A robot's battery pack stands in an opening of a deck, and two of these pieces keep it from jumping out. Caretakers change the pack, so each must come free without tools.

Take the M5 thread in the deck as datum, with y towards the pack. The opening's edge is at y 13 and the pack's wall at y 16. The pack's top lies 8 mm below the deck's top. A foam pad, 28 x 40 and 12 thick, goes between piece and pack, its middle at y 42. The pack's handle begins 20 mm to one side of the thread.

The pack weighs 3.1 kg; allow a jolt of 3 g, which is 46 N on each piece. Indoors, dry, 300 a year.

A flat strip does this job, as the 12 mm pad bridges the 8 mm step down to the pack and is squeezed by 4 mm. It is laser cut from 3 mm S235 and zinc plated.

One 5.5 mm hole takes a single M5 thumb screw, so it comes off without a tool. The strip is 30 mm wide, which covers the pad and leaves 5 mm to the handle. It reaches 64 mm from the hole towards the pack, just past the pad's end, and 18 mm the other way as a heel on the deck.

The weakest section is at the hole, where 24.5 mm of width remain: 46 N x 42 mm / (24.5 x 3² / 6) = 53 MPa, against a yield of 235. The 5 mm corners are kind to hands that reach for the pack.

The part in FreeCAD (millimetres):

```python
"""Battery strap. It holds the pack down, and lifts off when its thumb screw is taken out."""

import FreeCAD as App
import Part
from FreeCAD import Vector

CLEAR = {2.2: 2.5, 3: 3.4, 4: 4.5, 5: 5.5, 6: 6.6, 8: 9}  # clearance holes
STRAP_SIZE = (30, 82, 3)
STRAP_REACH = 23

w, h, t = STRAP_SIZE
strap = Part.makeBox(w, h, t, Vector(-w / 2, STRAP_REACH - h / 2, 0))
corners = [e for e in strap.Edges if abs(e.CenterOfMass.z - t / 2) < 1e-6]
strap = strap.makeFillet(5, corners)
strap = strap.cut(Part.makeCylinder(CLEAR[5] / 2, t))

result = strap
Part.show(result)
```
